- Floor of a 10 kV fuse cabinet through which three bare bars leave downward.
- The cabinet measures 820 mm wide by 380 mm deep outside. Take x from its middle and y from its front face; the front sheet covers the first 2 mm.
- Bars 25 mm wide and 4 mm thick pass at x = −215, 0 and 215, between y = 244 and 248.
- Earthed metal must stay 120 mm from them. The back wall's inner face is at y = 378.
- Below hangs a hood with inner side faces at x = ±356, which continues behind the cabinet.
- The cabinet hangs by its side walls; the floor carries no equipment.
- Outdoors, sheltered; 300 a year.

This floor is mostly opening. It has to tie the foot of the cabinet together and stay away from the bars, so it becomes a U of 2 mm S235, laser-cut flat and painted after it is welded to the walls.

The opening is 712 mm wide, flush with the inside of the hood. From the outer bars' edges that leaves 356 − 215 − 12.5 = 128.5 mm. In front, a strip reaches back to y = 90, which is 154 mm from the bars.

At the back there is no strip. The wall is 130 mm from the bars, and a ledge of more than 10 mm would break the 120 mm rule. The two side strips are 54 mm wide. Inner corners are rounded to 10 mm.

The part in CadQuery (millimetres):

```python
"""HV floor."""

import cadquery as cq

HALF = 410
SHEET = 2
HV_D = 380
HOOD_HALF = 358

# the links pass here
notch = (
    cq.Workplane("XY", origin=(0, 90, 0))
    .box(2 * (HOOD_HALF - SHEET), HV_D + 20 - 90, SHEET, centered=(True, False, False))
    .edges("|Z")
    .fillet(10)
)

result = (
    cq.Workplane("XY", origin=(0, SHEET, 0))
    .box(2 * HALF, HV_D - SHEET, SHEET, centered=(True, False, False))
    .cut(notch)
)
```
